A see-through guard is wanted over a small 6,000 rpm tube rotor, hinged to an egg-shaped base about 159 x 130 mm and wiped with ethanol. Taking the spin axis at bench level as datum, it turns on a 3 mm pin 63.4 mm behind and 58 mm up, in the gaps 11 to 28.5 mm either side of the middle, and must stop at 105 degrees against an upright face 61 mm behind; shut, it rests at the nose on a ledge 39 mm up, which rises to 54 mm at the hinge, and is caught under a sprung ridge 85.2 mm ahead and 41.8 mm up. It presses a switch lever 33.5 mm up, through a 3.2 x 6.4 mm opening turned 26 degrees, 80.6 mm ahead and 24.1 mm to the right as seen from the hinge, and clears eight tubes hung at 45 degrees from 22 mm radius, 89 mm up. Yearly need: 20,000.

Polycarbonate is clear and tough enough for a guard, and a polished injection mould gives the dome in one shot with a 2 mm wall. The crown reaches 110.5 mm over a raised band, which gives the tube caps headroom.

Two knuckles, 16.9 mm wide, leave 0.3 mm each side. Their bores taper from 3.15 to 3.45 mm so that core pins draw. A heel 10 mm long behind each knuckle lands flat on the upright face at 105 degrees.

The catch is a pointed bead that goes 0.95 mm under the ridge with 0.35 mm of play. Its 45 degree lead-in pushes the ridge aside on closing. The finger's tip is only 1 x 3 mm, so it finds the opening from about 1 mm off. Its 2.6 x 5.8 mm root then centres the nose within 0.3 mm.

The part in FreeCAD (millimetres):

```python
"""Lid."""

import math

import FreeCAD as App
import Part
from FreeCAD import Vector

plan = [(-92.5, 0), (-90.5, 17), (-81.5, 35), (-66, 50.5), (-44, 60), (-22, 64), (-2, 65), (18, 63.5), (37, 60), (52, 55.5), (61.5, 49), (64.5, 33), (65, 16), (65, 0)]
crown = 109
nose_form, tail_form, side_form = (0.08, 2.7), (0.21, 7), (0.05, 3.7)  # lean, and fullness of the dome
band_rise, band_half, band_draft, band_blend = 1.5, 36, 2, 1.2
wall = 2
rim_gap = 0.2
ledge_z = 39
tail_z = 54
seam = [(-76, ledge_z), (-50, 36.5), (-27, 37.5), (2, 53.5), (24, 48.5), (50, tail_z)]  # dip, arch, rise to the hinge
hinge_x, hinge_z, knuckle_r, lid_swing = 63.4, 58, 3.7, 105
knuckles = (11, 28.5)
knuckle_gap = 0.3
shelf_x = 61
lid_bore = (3.15, 3.45)
heel_length, heel_t, heel_y = 10, 3.5, 18.5
catch_z = 41.8
catch_half = 5
catch_bite = 0.95
catch_play = 0.35
catch_angle = 35  # the catch faces fall as steeply as the sprung ridge does when it is pressed in to free the lid
bead_lead = 45  # slope of the lead-in under the lid's bead, which pushes the ridge aside
finger_at = App.Placement(Vector(-81.4, 24.5, 0), App.Rotation(Vector(0, 0, 1), -26))
finger_z = 33.5
finger_x, finger_root, finger_tip = 2.2, (2.6, 5.8), (1, 3)  # its inner face; thickness and width at the rim and at the tip


def prism(points, along):
    """The polygon through the points, extruded."""
    return Part.Face(Part.makePolygon(points + points[:1])).extrude(along)


def outline(z, inset):
    """The closed section of the skin at height z, inset inside it."""
    rise = z / (crown - inset)
    nose, tail, side = -plan[0][0], plan[-1][0], max(y for _, y in plan)

    def shrink(size, lean, full):
        return (1 - inset / size) * (1 - lean * rise) * math.sqrt(1 - rise**full)

    half = []
    for x, y in plan:
        length, form = (nose, nose_form) if x < 0 else (tail, tail_form)
        corner = math.hypot(x / length, y / side) ** rise**4  # corners round off toward the crown
        half.append(Vector(x * shrink(length, *form) / corner, y * shrink(side, *side_form) / corner, z))
    points = half[::-1] + [Vector(p.x, -p.y, z) for p in half[1:-1]]
    curve = Part.BSplineCurve()
    curve.interpolate(Points=points, PeriodicFlag=True, Parameters=[float(k) for k in range(len(points) + 1)])
    return Part.Wire([curve.toShape()])


def nose_x(z, inset):
    return outline(z, inset).Edges[0].valueAt(len(plan) - 1).x


def skin(inset):
    top = crown - inset
    sections = [outline(top * math.sin(math.radians(a)), inset) for a in (0, 12, 24, 35, 45, 54, 62, 70, 77, 84)]
    return Part.makeLoft(sections + [Part.Vertex(0, 0, top)], True, False, False, 8)


def banded(inset):
    """The skin with the raised band that runs from nose to tail."""
    height = crown + 5
    low = band_half - inset
    high = low - height * math.tan(math.radians(band_draft))
    band = prism([Vector(-100, -low, 0), Vector(-100, low, 0), Vector(-100, high, height), Vector(-100, -high, height)], Vector(200, 0, 0))
    body = band.common(skin(inset - band_rise)).fuse(skin(inset))
    edges = sorted((e for e in body.Edges if not e.Degenerated), key=lambda e: e.Length)
    return body.makeFillet(band_blend, edges[-2:])


def under_seam(gap=0):
    """All that lies under the line where lid and housing meet; gap opens that line behind the nose."""
    line = [Vector(x, -100, z + gap * (k > 0)) for k, (x, z) in enumerate(seam)]
    rest = [Vector(130, -100, line[-1].z), Vector(130, -100, -1), Vector(-130, -100, -1), Vector(-130, -100, line[0].z)]
    profile = Part.Wire([
        Part.Arc(*line[:3]).toShape(),
        Part.Arc(*line[2:5]).toShape(),
        *Part.makePolygon(line[4:] + rest + line[:1]).Edges,
    ])
    body = Part.Face(profile).extrude(Vector(0, 200, 0))
    corners = [
        e for e in body.Edges
        if abs(e.CenterOfMass.y) < 0.001 and any(abs(e.CenterOfMass.x - x) < 0.001 for x in (seam[4][0], seam[5][0]))
    ]
    return body.makeFillet(8 - gap, corners)


ridge_x = nose_x(catch_z, wall - band_rise) + 0.5
catch_slope = math.tan(math.radians(catch_angle))
bead_x, bead_z = ridge_x + catch_bite, catch_z - catch_play - catch_bite * catch_slope
lid_knuckle = knuckles[1] - knuckles[0] - 2 * knuckle_gap
heel_tilt = math.radians(lid_swing - 90)
heel_root = (0, (shelf_x - hinge_x) / math.sin(math.radians(lid_swing)))
heel_tip = (heel_length, heel_root[1] + heel_length * math.tan(heel_tilt))


def on_barrel(angle):
    """The point of the knuckle's round at an angle from +x."""
    return Vector(knuckle_r * math.cos(angle), 0, knuckle_r * math.sin(angle))


# Profile of a knuckle about the hinge axis: arm, round and heel
arm_top = math.pi - math.asin(1.5 / knuckle_r)
heel_under = heel_tilt + math.asin(heel_root[1] * math.cos(heel_tilt) / knuckle_r)
heel_over = heel_tilt + math.asin((heel_root[1] + heel_t) * math.cos(heel_tilt) / knuckle_r)
arm = Part.makePolygon([on_barrel(arm_top), Vector(-10, 0, 1.5), Vector(-10, 0, -knuckle_r), Vector(0, 0, -knuckle_r)])
heel = Part.makePolygon([on_barrel(heel_under), Vector(heel_length, 0, heel_tip[1]), Vector(heel_length, 0, heel_tip[1] + heel_t), on_barrel(heel_over)])
knuckle_profile = Part.Wire([
    *arm.Edges,
    Part.Arc(Vector(0, 0, -knuckle_r), on_barrel((heel_under - math.pi / 2) / 2), on_barrel(heel_under)).toShape(),
    *heel.Edges,
    Part.Arc(on_barrel(heel_over), on_barrel(math.pi / 2), on_barrel(arm_top)).toShape(),
])

lid = banded(0)

# Two knuckles; their heels meet the housing's shelf when the lid is open
for side in (1, -1):
    middle = side * (knuckles[0] + knuckles[1]) / 2
    knuckle = Part.Face(knuckle_profile).extrude(Vector(0, lid_knuckle, 0))
    knuckle = knuckle.translated(Vector(hinge_x, middle - lid_knuckle / 2, hinge_z))
    relief = prism(
        [
            Vector(hinge_x + knuckle_r + 0.3, side * knuckles[1], hinge_z - heel_length),
            Vector(hinge_x + heel_length, side * heel_y, hinge_z - heel_length),
            Vector(hinge_x + heel_length + 1, side * knuckles[1], hinge_z - heel_length),
        ],
        Vector(0, 0, 2 * heel_length),
    )
    bore = Part.makeCone(
        lid_bore[0] / 2, lid_bore[1] / 2, lid_knuckle,
        Vector(hinge_x, middle - side * lid_knuckle / 2, hinge_z), Vector(0, side, 0),
    )
    lid = lid.fuse(knuckle.cut(relief).cut(bore))

lid = lid.cut(banded(wall))

# Pointed catch bead, with a lead-in under it; it starts below the rim and is trimmed with it
foot_z = ledge_z - 1
bead = prism(
    [
        Vector(bead_x, -catch_half, bead_z),
        Vector(bead_x - 2, -catch_half, bead_z + 2 * catch_slope),
        Vector(bead_x - 3, -catch_half, ledge_z),
        Vector(bead_x - 3, -catch_half, foot_z),
        Vector(bead_x - (bead_z - foot_z) / math.tan(math.radians(bead_lead)), -catch_half, foot_z),
    ],
    Vector(0, 2 * catch_half, 0),
)
lid = lid.fuse(bead).cut(under_seam(gap=rim_gap))

# Finger: its taper finds the opening, its root places the lid's nose over the catch, and its tip presses the lid switch
sections = []
for z, x, (thick, width) in ((finger_z, finger_x - 0.1, finger_tip), (ledge_z, finger_x, finger_root), (ledge_z + 8.5, finger_x + 0.1, (1, finger_root[1] + 0.2))):
    corners = [Vector(x - thick, -width / 2, z), Vector(x, -width / 2, z), Vector(x, width / 2, z), Vector(x - thick, width / 2, z)]
    sections.append(Part.makePolygon(corners + corners[:1]))
finger = Part.makeLoft(sections, True, True)
finger.Placement = finger_at
lid = lid.fuse(finger)

result = lid
Part.show(result)
```
